An optical code disc has to run true on the end of a motor shaft, at up to 5,000 rpm. Your part joins the two.

Heights are measured from the shaft's shoulder, which is 8 mm in diameter with a 0.3 mm chamfer at its edge. Above it stands a ground steel stub, 6.02 mm in diameter and 3 mm long. The disc is 19 mm across and 0.3 mm thick, with an 8 mm hole, and will be glued. Its track lies at radius 8 mm. The sensor looks down from 4.3 mm, at that same radius, and reads best from 1 mm away. A fixed ring of 22 mm bore surrounds the space, and a fixed face with a 14 mm hole lies 0.7 mm below the shoulder.

Only the disc's own inertia loads the joint. The surroundings are dry and reach about 70 °C. There is no room for a screw in the side once the encoder is built up. We need 1,500 a year.

Sensor height less reading distance less disc thickness, 4.3 - 1 - 0.3, puts the disc's seat 3.0 mm above the shoulder. With the part resting on that shoulder, the gap needs no adjusting.

It is turned from 6061 bar, with a reamed 6 mm bore. On the 6.02 mm stub that is a press fit. The 1.5 mm wall round it sees about 190 MPa of hoop stress, below the alloy's yield of some 275, so no screw is needed.

A 19 mm flange, 0.8 mm thick, backs the disc right out to its edge. It stays 1.5 mm clear of the surrounding ring.

A 7.95 mm pilot, 0.5 mm high, centres the disc. At worst the disc sits 0.025 mm off, which at the 8 mm track is 0.18 degrees of a motor turn. The pilot ends 0.8 mm below the sensor's height and lies well inside its radius. A 0.3 mm chamfer starts the bore on the stub.

The model, in build123d:

```python
"""Encoder hub."""

import math
from build123d import *

EDGE = 0.3  # broken edges
LEAD_IN = 0.5  # height of the pilot that centres the disc
RUN_PLAY = 0.05  # off a shaft that slides, or is bonded
HUB_BORE = 6
HUB_D = 9
HUB_L = 3
HUB_FLANGE = 0.8
DISC_D = 19
DISC_HOLE = 8


def chamfered(profile):
    """A turned outline of (diameter, z) or (diameter, z, chamfer), as plain (diameter, z)."""
    out = []
    for before, (d, z, *size), after in zip(profile[-1:] + profile[:-1], profile, profile[1:] + profile[:1]):
        for other in (before, after) if size else ():
            share = size[0] / math.hypot((other[0] - d) / 2, other[1] - z)
            out.append((d + (other[0] - d) * share, z + (other[1] - z) * share))
        out += [] if size else [(d, z)]
    return out


def half_section(profile):
    """The sketch of a turned piece, to revolve about z."""
    return Face(Wire.make_polygon([(d / 2, 0, z) for d, z in chamfered(profile)]))


def encoder_hub_profile():
    pilot = DISC_HOLE - RUN_PLAY
    return [(HUB_BORE, 0, EDGE), (HUB_D, 0), (HUB_D, HUB_L - HUB_FLANGE), (DISC_D, HUB_L - HUB_FLANGE), (DISC_D, HUB_L), (pilot, HUB_L), (pilot, HUB_L + LEAD_IN), (HUB_BORE, HUB_L + LEAD_IN)]


with BuildPart() as hub:
    revolve(half_section(encoder_hub_profile()), Axis.Z)

result = hub.part
```
